An RF match network slides onto a plasma chamber and plugs in at the rear. Your part is the grounded outer half of that coaxial plug. It enters the chamber's sleeve, made for a 70 mm plug, and carries the return current, 39 A at 3.2 and 40.68 MHz together, into our rear panel.

A bought louvred band makes the contact: 6 mm wide, 1.2 mm high when free, laid round the plug. On the axis stands a live 20 mm rod at up to 4.1 kV peak; its tip is 25.7 mm from the panel's outer face and should be shielded from knocks. A PTFE disc, 63.7 mm across and 4 mm thick, lies on that face over a 60 mm hole, and your part has to keep it there.

The panel is 2 mm aluminium sheet. A switch's nut begins 54 mm from the axis. We need 400 a year.

The collar is a flanged tube turned from 6061, with a conductive conversion coat so that the flange grounds on the panel.

The tube is 70 mm outside and 60 mm inside. This leaves 20 mm of air round the live rod, for 4.1 kV. It is 30 mm long, so the rod's tip sits 4.3 mm inside its mouth. A 1 mm chamfer leads it into the chamber's sleeve.

The contact band lies in a groove 6 mm wide with a root of 68.8 mm. It stands 0.6 mm proud there and is pressed in by the sleeve, and the groove's sides keep it from sliding off as the unit is plugged in. Behind the groove 4.4 mm of wall remain.

The flange is 94 mm across, 7 mm short of the switch's nut, and 6 mm thick. A recess 64 mm wide and 4 mm deep in its underside holds the PTFE disc against the panel. Four M4 screws sit on an 82 mm circle, where their heads clear the tube.

CAD program (FreeCAD, mm):

```python
"""Output collar."""

import math
import FreeCAD as App
import Part
from FreeCAD import Vector

SIDES = -1, 1
CLEAR = {3: 3.4, 4: 4.5, 5: 5.5, 6: 6.6}
RING, RING_Z = (68.8, 6, 1.2), 22  # spring band round the collar, for the return current
COLLAR_D, COLLAR_BORE, COLLAR_L, COLLAR_FLANGE, COLLAR_T, COLLAR_CIRCLE = 70, 60, 30, 94, 6, 82
DISC_D = 64
DISC_T = 4


def square(pitch):
    return [(a * pitch / 2, b * pitch / 2) for a in SIDES for b in SIDES]


COLLAR_HOLES = square(COLLAR_CIRCLE / math.sqrt(2))


def round_bar(d, start, end):
    return Part.makeCylinder(d / 2, end - start, Vector(0, 0, start))


root, groove, _ = RING
collar = round_bar(COLLAR_FLANGE, 0, COLLAR_T)
collar = collar.fuse(round_bar(COLLAR_D, COLLAR_T, COLLAR_L)).removeSplitter()
top_rim = [e for e in collar.Edges if e.CenterOfMass.z > COLLAR_L - 0.01]
collar = collar.makeChamfer(1, top_rim)

low, high = RING_Z - groove / 2, RING_Z + groove / 2
cuts = [
    round_bar(COLLAR_FLANGE, low, high).cut(round_bar(root, low, high)),
    round_bar(COLLAR_BORE, 0, COLLAR_L),
    round_bar(DISC_D, 0, DISC_T),
]
for x, y in COLLAR_HOLES:
    cuts.append(Part.makeCylinder(CLEAR[4] / 2, COLLAR_T, Vector(x, y, 0)))
for tool in cuts:
    collar = collar.cut(tool)

result = collar.removeSplitter()
Part.show(result)
```
